Closing the top of an air cylinder in acid fumes, this part holds two springs that push up with 850 to 1,011 N and stops the piston after 6 mm. From its joint with the cylinder, which is 72 mm square at its foot, tapers to 70.9 mm at the joint and has a 66 mm bore, the piston's top face lies at −29.5 mm when shut; the springs, 57 and 36 mm outside, are 46 and 51 mm long there; and a 13.8 mm tail with a ring at −3.5 mm rises to 8.5 mm, where it carries an 18 mm washer that must catch this part once it has lifted 4.5 mm in dismantling. Four M6 screws on a 55 mm square, with 12.5 mm washers and disc springs, pull down with 580 N each and need covering; a clear cap with an M20 × 1 thread and 23 mm flange goes on top, and a 1/8 NPT exhaust fitting on one side. Make 5,000 a year.

PVDF suits the fumes, and moulding gives the hollow shape cheaply; spigot and tail guide are then cut in one chucking so they share an axis. The spigot is 23.5 mm long, so its end meets the piston after exactly 6 mm. It also centres the cover and carries an O-ring.

The outer spring bears at 16.5 mm and the inner at 21.5 mm, each under a 4 mm deck; a raised boss makes the extra height. The 14 mm guide runs from −11 to 4 mm, which keeps the tail's ring inside it all the way. Its upper shoulder at 4 mm is what the washer catches after 4.5 mm.

Screw seats lie 6.7 mm above the joint in 13.2 mm counterbores, with a snap groove for a plug and a notch to pry it out. Corner pockets leave columns under the screws. The boss is tapped M20 × 1, with a recess that takes the cap's flange flush.

CAD program (CadQuery, mm):

```python
"""Cover."""

import math

import cadquery as cq

DRAFT, CORE_DRAFT = 0.5, 0.7
WALL, DECK, RIB, SKIN = 3.3, 4, 2.5, 2
STROKE = 6
WIDTH, CORNER_R = 72, 8
PORT_Z = 37
CYLINDER_Z = 67.5
CYLINDER_H, COVER_H, SEAM_STEP = 61, 20.5, 0.2
BOSS_R, BOSS_H = 21.5, 5
PAD_W, PAD_X = 18, 38.5
TIE_PITCH = 55
TIE_HOLE_R = 3.4
SEAT_H = 17
PLUG_H = 8
BORE_R = 33
GUIDE_WALL = 2.6
PLAY = 0.1
LEAD_L = 1.5
LEAD_R = 0.5
COLUMN_W = 11
NPT_D = 10.1
NPT_DEPTH = 9.5
CROWN_Z = 37
PISTON_L = 75
TAIL_R = 7
KEEPER_GAP = 4.5
COVER_RING = (63, 1.5)
COVER_RING_Z = -5
STATIC_SQUEEZE = 0.36
GROOVE_CORDS = 1.35
SPIGOT_BORE_R, SPRING_WELL_R = 30.8, 18.5
SLEEVE_L, SLEEVE_R = 11, 12.3
WASHER_Z, COUNTERBORE_R, VENT_Z = 6.7, 6.6, COVER_H / 2
NOTCH_L, NOTCH_W, NOTCH_H = 9.5, 4, 0.8
CAP_WALL = 1.5
CAP_FLANGE_R = 11.5
CAP_THREAD_D = 20
CAP_PITCH = 1
CAP_TAP_L = 8
BEAD = 0.1
BEAD_Z = 2.4
COVER_Z = CYLINDER_Z + CYLINDER_H
SEAT_Z = PORT_Z + SEAT_H
PISTON_Z = SEAT_Z + PLUG_H
SPRING_Z = PISTON_Z + CROWN_Z
SPIGOT_L = COVER_Z - SPRING_Z - STROKE
BOSS_TOP = COVER_H + BOSS_H
KEEPER_Z = PISTON_Z + PISTON_L
SLEEVE_TOP = KEEPER_Z - KEEPER_GAP - COVER_Z


def lean(height):
    """How far a core's wall leans over a height."""
    return height * math.tan(math.radians(CORE_DRAFT))


def turned(*points):
    """A solid turned about Z from a closed section; a third number rounds that corner."""
    section = cq.Sketch().polygon([point[:2] for point in points + points[:1]])
    for u, v, radius in (point for point in points if len(point) == 3):
        corner = cq.selectors.NearestToPointSelector((u, v, 0))
        section = section.reset().vertices(corner).fillet(radius)
    return cq.Workplane("XZ").placeSketch(section.reset()).revolve(360, (0, 0, 0), (0, 1, 0))


def bead(r, top):
    """The upper wall of a screw's counterbore, with the groove that a plug's bead snaps into, from below"""
    return (r, top - BEAD_Z - 1), (r + BEAD, top - BEAD_Z), (r, top - BEAD_Z + 0.6), (r + BEAD, top)


def ring_groove(ring, z, squeeze):
    """An O-ring's groove in a shaft"""
    root, half = ring[0] / 2 + squeeze, GROOVE_CORDS * ring[1] / 2
    return turned((root, z - half), (root + DECK, z - half), (root + DECK, z + half), (root, z + half))


def corner_cores(inner_r, column_w, depth, corner):
    """Eight pockets between the bore and the square wall, which leave a solid column round each tie screw"""
    length, width = WIDTH / 2 - SKIN, (TIE_PITCH - column_w) / 2
    pocket = (
        cq.Sketch()
        .push([(length / 2, width / 2)])
        .rect(length, width)
        .reset()
        .rect(WIDTH, NPT_D + WALL, mode="s")
        .circle(inner_r, mode="s")
        .reset()
        .vertices()
        .fillet(corner)
        .reset()
    )
    cores = (
        cq.Workplane("XY")
        .placeSketch(pocket)
        .extrude(depth, taper=CORE_DRAFT)
        .mirror("XZ", union=True)
        .mirror("YZ", union=True)
    )
    return cores.union(cores.rotate((0, 0, 0), (0, 0, 1), 90))


def column_plan(inset=0):
    """The cover's square outline with the pad for its vent."""
    side = WIDTH - 2 * inset
    pad = cq.Sketch().rect(PAD_X, PAD_W).vertices().fillet(1.5).reset()
    return (
        cq.Sketch()
        .rect(side, side)
        .vertices()
        .fillet(CORNER_R - inset)
        .reset()
        .push([(-PAD_X / 2, 0)])
        .face(pad)
        .reset()
        .clean()
    )


def undrilled_cover():
    spigot, ceiling, well = BORE_R - PLAY / 2, COVER_H - DECK, BOSS_TOP - DECK
    guide, cap, minor = TAIL_R + GUIDE_WALL, CAP_THREAD_D / 2, (CAP_THREAD_D - CAP_PITCH) / 2
    cover = (
        cq.Workplane("XY")
        .placeSketch(column_plan(CYLINDER_H * math.tan(math.radians(DRAFT)) - SEAM_STEP))
        .extrude(COVER_H, taper=1.2)
        .faces(">Z")
        .edges()
        .fillet(0.6)
    )
    cover = cover.union(turned((0, COVER_H), (BOSS_R, COVER_H), (BOSS_R - 0.1, BOSS_TOP, 0.8), (0, BOSS_TOP)))
    for column_w, depth in ((COLUMN_W, WASHER_Z - SKIN), (2 * COUNTERBORE_R + SKIN, COVER_H - SKIN)):
        cover = cover.cut(corner_cores(spigot + 0.35, column_w, depth, 0.55))

    # The pad is hollowed above and below the vent
    cover = cover.cut(
        cq.Workplane("YZ", origin=(-PAD_X, 0, VENT_Z))
        .rarray(1, 16, 1, 2)
        .slot2D(PAD_W - 2 * DECK, 1.5)
        .extrude(PAD_X - SPIGOT_BORE_R - RIB, taper=1)
    )

    # The spigot centres the cover, carries its O-ring and ends the stroke
    cover = cover.union(
        turned((0, 0), (spigot + 0.3, 0), (spigot, -0.3), (spigot, LEAD_L - SPIGOT_L),
               (spigot - LEAD_R, -SPIGOT_L), (0, -SPIGOT_L))
    )
    cover = cover.cut(ring_groove(COVER_RING, COVER_RING_Z, STATIC_SQUEEZE))

    # Spring seats, the tail's sleeve with the shoulder that the keeper washer catches, and the cap's thread
    cover = cover.cut(
        turned((0, -SPIGOT_L), (SPIGOT_BORE_R, -SPIGOT_L), (SPIGOT_BORE_R - lean(SPIGOT_L + ceiling), ceiling, 0.4),
               (SPRING_WELL_R + 0.1, ceiling, 1), (SPRING_WELL_R, well), (SLEEVE_R + lean(well), well, 1), (SLEEVE_R, SLEEVE_TOP - SKIN),
               (guide + 0.1, SLEEVE_TOP - DECK), (guide, -SLEEVE_L), (TAIL_R + LEAD_R, -SLEEVE_L), (TAIL_R, LEAD_L - SLEEVE_L),
               (TAIL_R, SLEEVE_TOP), (minor - 0.3, SLEEVE_TOP), (minor, BOSS_TOP - CAP_TAP_L), (cap, BOSS_TOP - CAP_TAP_L),
               (cap, BOSS_TOP - CAP_WALL), (CAP_FLANGE_R + 0.2, BOSS_TOP - CAP_WALL), (CAP_FLANGE_R + 0.25, BOSS_TOP), (0, BOSS_TOP))
    )

    # Seats for the tie screws, and a notch to pry each plug out
    screw_seat = turned((0, 0), (TIE_HOLE_R + 0.1, 0), (TIE_HOLE_R, WASHER_Z), (COUNTERBORE_R - 0.22, WASHER_Z),
                        *bead(COUNTERBORE_R, COVER_H), (0, COVER_H)).val()
    cover = cover.cut(
        cq.Workplane("XY").rarray(TIE_PITCH, TIE_PITCH, 2, 2).eachpoint(lambda loc: screw_seat.moved(loc))
    )
    return cover.cut(
        cq.Workplane("XY", origin=(0, 0, COVER_H))
        .polarArray(TIE_PITCH / math.sqrt(2) - NOTCH_L / 2, 45, 360, 4)
        .rect(NOTCH_L, NOTCH_W)
        .extrude(-NOTCH_H, taper=10)
    )


# Vent for a 1/8 NPT fitting
vent = cq.Workplane("YZ", origin=(-PAD_X, 0, VENT_Z)).circle(NPT_D / 2).extrude(NPT_DEPTH)

result = undrilled_cover().cut(vent)
```
